Chips from a router are sucked up from a hood that air cylinders raise and lower by 160 mm. Design the pipe that stands on the hood and slides in the fixed duct above.

Datum: the hood plate's top face, with the hood at its lowest. The plate is 6 mm aluminium with a 194 mm opening. A plastic guide ring with a 202 mm bore lies from 639 to 645 mm above the datum. Over it stands the duct, 246 mm inside and ending at 1,124 mm. The pipe must stay in the guide at both ends of the stroke, and must never leave the duct's top.

Extraction draws 3,500 m³/h at up to 3 kPa of suction, and chips need at least 20 m/s to keep rising. The hood's weight should stay low, since it moves at every tool change. One per machine, 150 a year.

I use a plain length of aluminium tube, 200 mm outside with a 2 mm wall, sawn to length. It runs in the 202 mm guide with 1 mm all round, and 6063 welds to the aluminium hood plate.

The 196 mm bore has an area of 0.030 m². At 3,500 m³/h the air moves at 32 m/s, so chips keep rising.

Length follows from the stroke. With the hood down, the guide's top is at 645 mm. At 679 mm the pipe still stands 34 mm above it. With the hood up, its top is at 839 mm, well inside the duct.

The thin wall keeps it to 2.3 kg; steel would weigh 6.6 kg. Suction does not threaten it: a long tube of this size buckles at about 2 x 70,000 / 0.91 x (2 / 200)³ = 0.15 N/mm², or 150 kPa, against 3 kPa.

The outside stays bare and smooth, because it slides.

CAD program (CadQuery, mm):

```python
"""Riser."""

import cadquery as cq


class Sizes(dict):
    """Named sizes that belong together."""


SLIDE = Sizes(x0=-2190, x1=-1585, z0=1380, z1=1850, t=30)
GAUGE_Z = 1200
HEAD_PLATE = Sizes(x0=-2030, x1=-1505, y1=5035, t=15, neck=4625, neck_x=-1830)
HEAD_TOP = SLIDE["z1"] + HEAD_PLATE["t"]
DUST = Sizes(x=-1640, y=4900, d=250, riser=200, t=2, top=2350, flange=266, holes=220, flange_t=5, guide_t=6, hose=620)
HOOD_Z = GAUGE_Z + 20
HOOD_T = 6


def make_pipe(d, wall, length):
    return cq.Workplane("XY").circle(d / 2).circle(d / 2 - wall).extrude(length)


RISER_L = HEAD_TOP + 40 - HOOD_Z - HOOD_T


def make_riser():
    return make_pipe(DUST["riser"], DUST["t"], RISER_L)


result = make_riser()
```
